- Central housing of a splash-proof servo: motor and angle sensor below, gears above. 3,000 a year.
- Datum: centre of lower joint; x toward output, z up, mm. Joints at z 0 and 19.3, outline 40.2 x 20.6. Both covers have round-ended rooms, R9.2 about x ±9.8. Tray opening 41 x 21.5.
- Motor 17 x 20: x -9.65, face z 15.3, pilot 6; M1.6 screws on R5.5 at ±120°. It sheds 5 W. Pinion 3.54 across, to z 18.9.
- Sensor: x 10, face z 12.2, pilot 8.5; M1.6 screws at (4.2, ±6).
- Bearing 13 x 3.5: x 10, top z 17.2, 420 N.
- Bushes: 3.52 at x -1.25, z 17.2; 3.02 at x -10.55, z 22.95. A gear's 6.8 bore turns round the second from z 18.75.
- First wheel: R7.2 about x -1.25, z 17.4 to 18.5. Output wheel: R8.83 about x 10, from z 20.45.
- Board screws M1.6: (-1, ±6.2), z -5.
- M2 cover screws: (±17.8, ±8), both sides.
- Lead grommet 6 x 3.2 above z 0, +x end.

Motor heat and close bearing seats call for metal, so this is milled from 6061-T6 and anodised. Bearing, bush and sensor seats are cut in one set-up, which keeps their centres true.

The deck is 1.9 mm thick over the motor and 5 mm over the sensor. The thick part holds the 3.5 mm bearing and leaves a 1.5 mm shoulder under it. The high bush stands on a 6.2 mm tower, hollow below for the motor pinion. Its side is cut back to R7.35 to clear the first wheel, leaving 0.45 mm beside the bush seat.

Round-ended spigots, 2 mm high and R9.17, centre both covers with 0.03 mm of gap and leave the corner screws outside. The upper one drops to 1 mm from x 6.5 onward, as the output wheel passes there. Two posts reach down to the board. Five ribs run round the outside, 21.1 mm over the sides, and still pass the tray.

CAD program (CadQuery, mm):

```python
"""Middle case."""

from math import cos, radians, sin
import cadquery as cq

CASE_L, CASE_W, CASE_R = 40.2, 20.6, 1.5
BOTTOM_H = 8
MIDDLE_H = 19.3
LOWER_SEAM = BOTTOM_H
RIB_L, RIB_W, RIB_T = 40.5, 21.1, 1.1
RIB_COUNT, RIB_PITCH, RIB_FIRST = 5, 2.9, 3.3
SCREW_X, SCREW_Y = 17.8, 8
SCREW_D = 2
TOP_THREAD = 6
BOTTOM_THREAD = 5
OUTPUT_X = 10
ROOM_X, ROOM_R = 9.8, 9.2
LIP_R, LIP_INNER_R, LIP_H = ROOM_R - 0.03, 8.6, 2
LOW_LIP_X, LOW_LIP_H = 6.5, 1  # the upper spigot steps down under the output wheel
LEAD_IN, SMALL_LEAD_IN = 0.3, 0.15  # the small one on short seats and thin walls, whose mates have the large one
SHIFT = 0.4
SLOW_SHIFT = 0.35
WHEEL_1_SHIFT = 0.5  # more room in the first mesh, as the motor is seated from the other side of the deck
# gears: module, teeth, shift
MOTOR_PINION, WHEEL_1 = (0.3, 9, SHIFT), (0.3, 47, -WHEEL_1_SHIFT)
PINION_1, WHEEL_2 = (0.3, 13, SHIFT), (0.3, 49, -SHIFT)
PINION_3, OUTPUT_WHEEL = (0.5, 11, SLOW_SHIFT), (0.5, 34, -SLOW_SHIFT)


def pitch_d(gear):
    module, teeth, _ = gear
    return module * teeth


def tip_d(gear):
    module, teeth, shift = gear
    return module * (teeth + 2 + 2 * shift)


def centres(pinion, wheel):
    return (pitch_d(pinion) + pitch_d(wheel)) / 2


CENTRE_X = OUTPUT_X - centres(PINION_3, OUTPUT_WHEEL)
REAR_X = CENTRE_X - centres(PINION_1, WHEEL_2)
MOTOR_X = CENTRE_X - centres(MOTOR_PINION, WHEEL_1)
GEAR_ROOM = 0.25
WHEEL_1_T = 1.1
BELL_H = 6.5
BELL_WEB = 2.1
CENTRE_BUSH_SEAT = 3.5
REAR_BUSH_SEAT = 3
FLANGE_T = 0.2
BUSH_SEAT_H, BUSH_RELIEF_H, REAM_STOCK = 2.2, 0.9, 0.2
FLOOR_T = 0.8
BOARD_T = 0.8
UNDER_BOARD = 1.4
OVER_BOARD = 0.3
POST_X, POST_Y, POST_D, POST_THREAD = -1, 6.2, 3.4, 4  # the board is screwed to two posts of the middle case
MOTOR_L = 20
MOTOR_SEAT = 17.1
PILOT_SEAT = 6.04
PILOT_SEAT_H = 1
MOTOR_THREAD_R = 5.5
SMALL_SCREW_D = 1.6
SMALL_SCREW_CLEAR = 1.8
DECK_T, BAY_DECK_T = 1.9, 5
BAY_FROM, BAY_TO, BAY_R = 0.8, 17.4, 2.6
TOWER_D, TOWER_ROOM, PINION_ROOM_D, PINION_ROOM_H = 6.2, 0.15, 4, 2
POT_LUG_X = -5.8
POT_LUG_Y = 6
POT_SEAT = 8.53
BEARING_WIDTH = 3.5  # 618/6
BEARING_SEAT = 12.99
BOARD_Z = FLOOR_T + UNDER_BOARD
BOARD_TOP = BOARD_Z + BOARD_T
MOTOR_FACE = BOARD_TOP + OVER_BOARD + MOTOR_L
DECK_Z = MOTOR_FACE + DECK_T
POT_Z = DECK_Z - BAY_DECK_T
GEAR_1_Z = DECK_Z + FLANGE_T
GEAR_2_Z = GEAR_1_Z + WHEEL_1_T + GEAR_ROOM
PINION_2_Z = GEAR_2_Z + BELL_H - BELL_WEB
TOWER_Z = PINION_2_Z - FLANGE_T
NECK_W = 6
GROMMET_H = 3.2
COLLAR_T = 1
CORNERS = [(i * SCREW_X, j * SCREW_Y) for i, j in ((-1, -1), (1, -1), (1, 1), (-1, 1))]
POT_SCREWS = [(OUTPUT_X + POT_LUG_X, j * POT_LUG_Y) for j in (-1, 1)]
POSTS = [(POST_X, j * POST_Y) for j in (-1, 1)]


def polar(radius, angle):
    return radius * cos(radians(angle)), radius * sin(radians(angle))


MOTOR_THREADS = [polar(MOTOR_THREAD_R, angle) for angle in (0, -120, 120)]
MOTOR_SCREWS = [(MOTOR_X + x, y) for x, y in MOTOR_THREADS[1:]]


def level(z):
    return cq.Workplane("XY", origin=(0, 0, z))


def round_ended(radius, z, height):
    """The shape of the spigots and of all that follows them."""
    return level(z).slot2D(2 * (ROOM_X + radius), 2 * radius).extrude(height)


def rounded_block(length, width, height):
    return (
        cq.Workplane("XY")
        .box(length, width, height, centered=(True, True, False))
        .edges("|Z")
        .fillet(CASE_R)
    )


def cylinders(points, diameter, z, height):
    return level(z).pushPoints(points).circle(diameter / 2).extrude(height)


def seat(diameter, depth, lead_in):
    """A seat above z = 0, with its lead-in."""
    r = diameter / 2
    return (
        cq.Workplane("XZ")
        .polyline([(0, 0), (r + lead_in, 0), (r, lead_in), (r, depth), (0, depth)])
        .close()
        .revolve(360, (0, 0), (0, 1))
    )


def bay_room(z, height):
    """The room beside the motor, for potentiometer, capacitor and wires."""
    limits = level(z).box(BAY_TO - BAY_FROM, CASE_W, height, centered=(False, True, False))
    return (
        round_ended(LIP_INNER_R, z, height)
        .intersect(limits.translate((BAY_FROM, 0, 0)))
        .edges("|Z")
        .edges("<X or >X")
        .fillet(BAY_R)
    )


def bush_seat(diameter):
    """A reamed seat below z = 0, with its lead-in and the reamer's relief."""
    r = diameter / 2
    relief_r = (diameter - REAM_STOCK) / 2
    bottom = -(BUSH_SEAT_H + BUSH_RELIEF_H)
    return (
        cq.Workplane("XZ")
        .polyline([
            (0, 0),
            (r + SMALL_LEAD_IN, 0),
            (r, -SMALL_LEAD_IN),
            (r, -BUSH_SEAT_H),
            (relief_r, -BUSH_SEAT_H),
            (relief_r, bottom),
            (0, bottom),
        ])
        .close()
        .revolve(360, (0, 0), (0, 1))
    )


deck, face, tower, bay = (z - LOWER_SEAM for z in (DECK_Z, MOTOR_FACE, TOWER_Z, POT_Z))

# tower of the rear bush, cut back for wheel 1
pillar = cylinders([(REAR_X, 0)], TOWER_D, deck, tower - deck).cut(
    cylinders([(CENTRE_X, 0)], tip_d(WHEEL_1) + 2 * TOWER_ROOM, deck, tower - deck)
)

case = (
    round_ended(LIP_R, -LIP_H, MIDDLE_H + 2 * LIP_H)
    .faces("<Z or >Z")
    .edges()
    .chamfer(LEAD_IN)
)
case = case.cut(
    cq.Workplane("XY")
    .box(CASE_L, CASE_W, LIP_H, centered=(False, True, False))
    .translate((LOW_LIP_X, 0, MIDDLE_H + LOW_LIP_H))
)
case = case.union(rounded_block(CASE_L, CASE_W, MIDDLE_H))
rib = rounded_block(RIB_L, RIB_W, RIB_T)
for k in range(RIB_COUNT):
    case = case.union(rib.translate((0, 0, RIB_FIRST + k * RIB_PITCH)))

# gear deck
case = case.cut(round_ended(LIP_INNER_R, deck, MIDDLE_H)).union(pillar)

# posts of the board
post_z = BOARD_TOP - LOWER_SEAM
case = case.union(cylinders(POSTS, POST_D, post_z, -post_z))
case = case.cut(cylinders(POSTS, SMALL_SCREW_D, post_z, POST_THREAD))

# motor seat, pilot seat and the pinion's room, which opens toward wheel 1
case = (
    case.cut(seat(MOTOR_SEAT, LIP_H + face, SMALL_LEAD_IN).translate((MOTOR_X, 0, -LIP_H)))
    .cut(seat(PILOT_SEAT, PILOT_SEAT_H, LEAD_IN).translate((MOTOR_X, 0, face)))
    .cut(cylinders([(MOTOR_X, 0)], PINION_ROOM_D, face, DECK_T + PINION_ROOM_H))
    .cut(cylinders(MOTOR_SCREWS, SMALL_SCREW_CLEAR, face, DECK_T))
)

# bay with the potentiometer's seat and threads
case = (
    case.cut(bay_room(-LIP_H, LIP_H + bay))
    .cut(seat(POT_SEAT, BAY_DECK_T, LEAD_IN).translate((OUTPUT_X, 0, bay)))
    .cut(cylinders(POT_SCREWS, SMALL_SCREW_D, deck, -BAY_DECK_T))
)

# seats of the lower bearing and of the bushes
case = case.cut(
    seat(BEARING_SEAT, BEARING_WIDTH, LEAD_IN).mirror("XY").translate((OUTPUT_X, 0, deck))
)
for diameter, x, z in ((CENTRE_BUSH_SEAT, CENTRE_X, deck), (REAR_BUSH_SEAT, REAR_X, tower)):
    case = case.cut(bush_seat(diameter).translate((x, 0, z)))

# notch for the grommet
case = case.cut(
    cq.Workplane("XY")
    .box(2 * (CASE_L / 2 - BAY_TO + COLLAR_T), NECK_W, LIP_H + GROMMET_H, centered=(True, True, False))
    .translate((CASE_L / 2, 0, -LIP_H))
)

# threads of the case screws
case = case.cut(cylinders(CORNERS, SCREW_D, 0, BOTTOM_THREAD))
case = case.cut(cylinders(CORNERS, SCREW_D, MIDDLE_H, -TOP_THREAD))

result = case
```
